- Joins a ball on a rocking bar to a ball on a blade holder, 9.5 mm below it, on a toy drone's rotor. It passes small pushes and pulls, and must not change its length.
- Both balls are 2.6 mm in diameter, on 1.3 mm necks that point straight out from the mast, 8.3 mm from it.
- It is pushed on by hand from outside, over both balls, and must stay on in flight and in crashes.
- At 3,140 rpm its own weight pulls it outward, off the balls.
- The balls turn in it by up to 15 degrees, with little friction and no grease.
- 400,000 a year, so a simple tool matters.

The sockets must spring open once and then hold, while the length stays fixed. Acetal suits both: it is springy, stiff and slides well dry.

The link is a flat plate, 1.6 mm thick, with sockets of 2.8 mm diameter at 9.5 mm. At the faces such a sphere narrows to 2 x √(1.4² - 0.8²) = 2.3 mm, so its lips hold the 2.6 mm ball. The link weighs under 0.1 g and pulls outward with less than 0.1 N.

An opening in the middle, and a 0.8 mm slit from it into each socket, let the eyes spread as they go over the balls. Two side rails, 0.9 mm wide, keep the length.

A full lip on both faces would be an undercut. So each lip covers only part of its socket, and the opposite face is open there. Two plain mould halves can form it without slides. The halves shut on each other inside the sockets, along faces 0.8 mm each side of the middle. Upright faces would rub there, scuff and let flash in beside the balls. So these lean by 3 degrees, and each half's core narrows toward its tip: 0.8 x tan 3° = 0.04 mm each way at the plate's faces.

CAD program (CadQuery, mm):

```python
"""Link. It lies flat, its length along x, with the origin midway between the sockets; on the rotor it stands upright, its +z face toward the mast."""

import math
import cadquery as cq

PLAY = 0.2  # between mouldings that slide or turn
LINK_LONG = 9.5
BALL_D = 2.6
LINK_R = 2.3
LINK_THICK = 1.6
LIP_Y = 0.8  # where the lips of a link's sockets change sides
SHUT_OFF = 3  # where the halves of a mould shut on each other


def make_link():
    socket = (BALL_D + PLAY) / 2
    eyes = [(LINK_LONG / 2, 0), (-LINK_LONG / 2, 0)]
    link = (
        cq.Workplane("XY")
        .slot2D(LINK_LONG + 2 * LINK_R, 2 * LINK_R)
        .extrude(LINK_THICK / 2, both=True)
        .cut(
            cq.Workplane("XY")
            .slot2D(LINK_LONG - 2 * LINK_R + 0.2, 2 * LINK_R - 1.8)
            .extrude(LINK_THICK, both=True)
        )
        .cut(cq.Workplane("XY").box(LINK_LONG, 0.8, 2 * LINK_THICK))  # slits let the eyes spring over the balls
        .cut(cq.Workplane("XY").pushPoints(eyes).sphere(socket))
    )

    # each lip lies over an open side, so that the mould has no undercut
    flare = LINK_THICK * math.tan(math.radians(SHUT_OFF))
    middle = (  # wider toward +z, so that each half's core narrows toward its tip
        cq.Workplane("YZ")
        .polyline(
            [
                (-LIP_Y + flare, -LINK_THICK),
                (LIP_Y - flare, -LINK_THICK),
                (LIP_Y + flare, LINK_THICK),
                (-LIP_Y - flare, LINK_THICK),
            ]
        )
        .close()
        .extrude(LINK_LONG, both=True)
    )
    upper = cq.Workplane("XY").pushPoints(eyes).circle(socket).extrude(LINK_THICK).intersect(middle)
    lower = cq.Workplane("XY").pushPoints(eyes).circle(socket).extrude(-LINK_THICK).cut(middle)
    return link.cut(upper).cut(lower)


result = make_link()
```
